- Sits between a locking wedge and a square sliding stem. It passes on the squeeze, keeps the stem's load off the wedge, and keeps some drag on the stem when the wedge is backed off.
- Datum: the stem's axis. The stem's face is at 10 mm, and a 1 mm friction lining is carried on this part's stem side.
- Wedge: 10 mm wide, its flat face at 11.5 mm when locked. It slides vertically and backs off 0.4 mm.
- Behind the wedge is a collar wall 38 mm high, from 15.3 to 18.3 mm at its bottom edge. Its top and bottom edges are free to bear on.
- Locked: 38 N along the stem, either way.
- Freed: a 17 N stem must stay up on two lined faces with friction as low as 0.2, also after 0.4 mm of wear.
- Indoors; 100 a year.

Freed, the part must press with 17/(2 x 0.2) = 43 N in a gap of about 0.9 mm, which closes to 0.5 mm when locked. That calls for a leaf spring: stainless 301, 0.4 x 20 mm, laser cut and bent.

It bows toward the wedge. The shape shown is the fitted one, with a 6 degree arc. Left free, the arc is 22 degrees at R45, so pressing it flat costs 193,000 x 0.4/(2 x 45) = 860 MPa, which needs spring temper. I estimate 60 N with the wedge backed off and 43 N when worn, just enough; this is to be tested.

Each end hooks over an edge of the collar, so the stem's load ends there. A 10.4 mm slot splits each hook into two prongs that straddle the wedge and keep it in line. If the hooks took the whole 38 N they would bend with 700 to 900 MPa, so they need testing too.

The model, in FreeCAD:

```python
"""Gib. A leaf spring with a forked hook at each end, whose prongs straddle the wedge and keep it in line."""

import FreeCAD as App
import Part
from FreeCAD import Vector
from math import cos, radians, sin

STEM = 20
COLLAR_H = 38
COLLAR_T = 3
CATCH_T = 3.8
CATCH_W = 10
GIB_T, GIB_W, GIB_R, GIB_RELIEF, FORK_W = 0.4, 20, 2, 1, CATCH_W + 0.4
BOW = 6
BOW_R = 167
LINING_T, SQUEEZE = 1, 0.1  # friction lining on the gib; what the two linings give when locked
COAT_ROOM = 0.2  # left beside the wedge for the linings' glue and the coats on wedge and stem
GIB_X = -STEM / 2 + SQUEEZE - LINING_T - GIB_T  # the gib's back when it is flat
FACE_X = GIB_X - COAT_ROOM  # the catch's face toward the stem
SEAT_X = FACE_X - CATCH_T  # its back at the collar's bottom
GIB_HOOK = COAT_ROOM + CATCH_T + COLLAR_T - GIB_R
GIB_LEG = COLLAR_H / 2 - GIB_R - (BOW_R + GIB_R + GIB_T) * sin(radians(BOW / 2))


def centre_line(start, heading, moves):
    """The start, then the middle and end of each move, as (x, z, heading)."""
    x, z = start
    spots = [(x, z, heading)]
    for move in moves:
        if isinstance(move, tuple):
            radius, turn = move
            step = 2 * radius * sin(radians(abs(turn) / 4))
        else:
            step, turn = move / 2, 0
        for _ in range(2):
            way = radians(heading + turn / 4)
            x, z = x + step * cos(way), z + step * sin(way)
            heading += turn / 2
            spots.append((x, z, heading))
    return spots


def flat_bar(start, heading, moves, t, w):
    spots = centre_line(start, heading, moves)
    left, right = [
        [Vector(x - d * sin(radians(h)), -w / 2, z + d * cos(radians(h))) for x, z, h in spots]
        for d in (t / 2, -t / 2)
    ]

    def side_edges(points):
        edges = []
        for i, move in enumerate(moves):
            first, middle, end = points[2 * i : 2 * i + 3]
            if isinstance(move, tuple):
                edges.append(Part.Arc(first, middle, end).toShape())
            else:
                edges.append(Part.LineSegment(first, end).toShape())
        return edges

    outline = Part.Wire(
        side_edges(left)
        + [Part.LineSegment(left[-1], right[-1]).toShape()]
        + side_edges(right)[::-1]
        + [Part.LineSegment(right[0], left[0]).toShape()]
    )
    return Part.Face(outline).extrude(Vector(0, w, 0))


half = [GIB_HOOK, (GIB_R + GIB_T / 2, -90 - BOW / 2), GIB_LEG]
gib = flat_bar(
    (SEAT_X - COLLAR_T, (COLLAR_H + GIB_T) / 2),
    0,
    [*half, (BOW_R + GIB_T / 2, BOW), *half[::-1]],
    GIB_T,
    GIB_W,
)
fork_h = 2 * (GIB_R + GIB_RELIEF)
forks = [
    Part.makeBox(
        GIB_W,
        FORK_W,
        fork_h,
        Vector(GIB_X - GIB_W / 2, -FORK_W / 2, side * COLLAR_H / 2 - fork_h / 2),
    )
    for side in (1, -1)
]

result = gib.cut(forks)
Part.show(result)
```
